A welding robot turns on its base through a motor pinion, this gear wheel, and the centre gear of a bought reducer. Heights count from the centre gear's shoulder.

- Centre gear: shoulder 104 mm across, spigot 71.96 mm, six M6 threads 14 mm deep on an 88 mm circle.
- Pinion: module 2, 26 teeth, no profile shift, case-hardened, 125 mm from the wheel's axis. It spans heights −2 to 22 mm.
- Torque on the wheel: 27 N m rated, 69 N m peak, both ways, at up to 1,040 rpm.
- Room: 225 mm across and 24 mm high. Near the hub, screw heads may reach 29 mm.
- It runs in oil. Some backlash is allowed, but the mesh must never bind.
- The shop can't grind tooth flanks.
- 400 a year.

The centre distance fixes the teeth: 2 × 125 / 2 − 26 = 99, with a tip diameter of 202 mm.

At the peak the teeth carry 69 / 0.099 = 700 N, which is little for module 2. A 20 mm face is ample, and it leaves the pinion 2 mm over at each side, so axial errors don't shorten the contact.

The wheel is a plain disc of 16MnCr5: turned, hobbed, case-hardened, and ground on its seats true to the pitch line. The flanks stay as hobbed, so each tooth is thinned by 0.06 mm to leave room for the distortion of hardening.

The 72 mm bore centres on the spigot with 0.04 mm of play. Six 6.6 mm holes take the M6 screws. With about 9 kN in each and a friction of 0.12 they hold 6 × 9 × 0.12 × 44 = 285 N m, four times the peak, so no key is needed.

CAD program (FreeCAD, mm):

```python
"""Axis 1 wheel. The centre gear's shoulder, from which the brief counts heights, lies at z = 258."""

import math
import FreeCAD as App
import Part
from FreeCAD import Vector

LEAD_IN = 0.5
CLEARANCE = {3: 3.4, 4: 4.5, 5: 5.5, 6: 6.6, 8: 9, 10: 11}
MODULE, TEETH, START, END, THINNING = 2, 99, 258, 278, 0.06
WHEEL1_BORE, WHEEL1_CIRCLE = 72, 44


def ring(radius, count, z):
    angles = [math.tau * k / count for k in range(count)]
    return [Vector(radius * math.cos(a), radius * math.sin(a), z) for a in angles]


def half_tooth(radius):
    """Half the angle that an involute tooth of 20 degrees takes up at a radius."""
    alpha, pitch = math.radians(20), MODULE * TEETH / 2
    at = math.acos(min(1, pitch * math.cos(alpha) / radius))
    return (MODULE * math.pi / 2 - THINNING) / (2 * pitch) + math.tan(alpha) - alpha - math.tan(at) + at


def tooth_gaps():
    """The faces of the gaps between the gear's teeth; a tooth stands on +x."""
    outer = MODULE * (TEETH + 2) / 2
    root = outer - 2.25 * MODULE
    foot = max(root + 0.2 * MODULE, MODULE * TEETH / 2 * math.cos(math.radians(20)))

    def point(k, hand, radius):
        angle = math.tau * k / TEETH + hand * half_tooth(radius)
        return Vector(radius * math.cos(angle), radius * math.sin(angle), START)

    gaps = []
    for k in range(TEETH):
        a, b = [[point(n, hand, r) for r in (root, foot, (foot + outer) / 2, outer + 0.03 * MODULE)]
                for n, hand in ((k, 1), (k + 1, -1))]
        over = point(k + 0.5, 0, outer + 0.3 * MODULE)
        curves = [
            Part.LineSegment(a[0], a[1]),
            Part.Arc(a[1], a[2], a[3]),
            Part.Arc(a[3], over, b[3]),
            Part.Arc(b[3], b[2], b[1]),
            Part.LineSegment(b[1], b[0]),
            Part.LineSegment(b[0], a[0]),
        ]
        gaps.append(Part.Face(Part.Wire([c.toShape() for c in curves])))
    return gaps


# Half section with a chamfer on each edge; on -x its seam falls in a tooth gap
tip, bore = MODULE * (TEETH + 2) / 2, WHEEL1_BORE / 2
corners = [
    (tip - LEAD_IN, START),
    (tip, START + LEAD_IN),
    (tip, END - LEAD_IN),
    (tip - LEAD_IN, END),
    (bore + LEAD_IN, END),
    (bore, END - LEAD_IN),
    (bore, START + LEAD_IN),
    (bore + LEAD_IN, START),
]
points = [Vector(-r, 0, z) for r, z in corners]
section = Part.Face(Part.makePolygon(points + points[:1]))
wheel = section.revolve(Vector(0, 0, 0), Vector(0, 0, 1), 360)

screws = [Part.makeCylinder(CLEARANCE[6] / 2, END - START + 2, p) for p in ring(WHEEL1_CIRCLE, 6, START - 1)]
wheel = wheel.cut(screws)

gaps = [gap.extrude(Vector(0, 0, END - START)) for gap in tooth_gaps()]
wheel = wheel.cut(gaps)

result = wheel
Part.show(result)
```
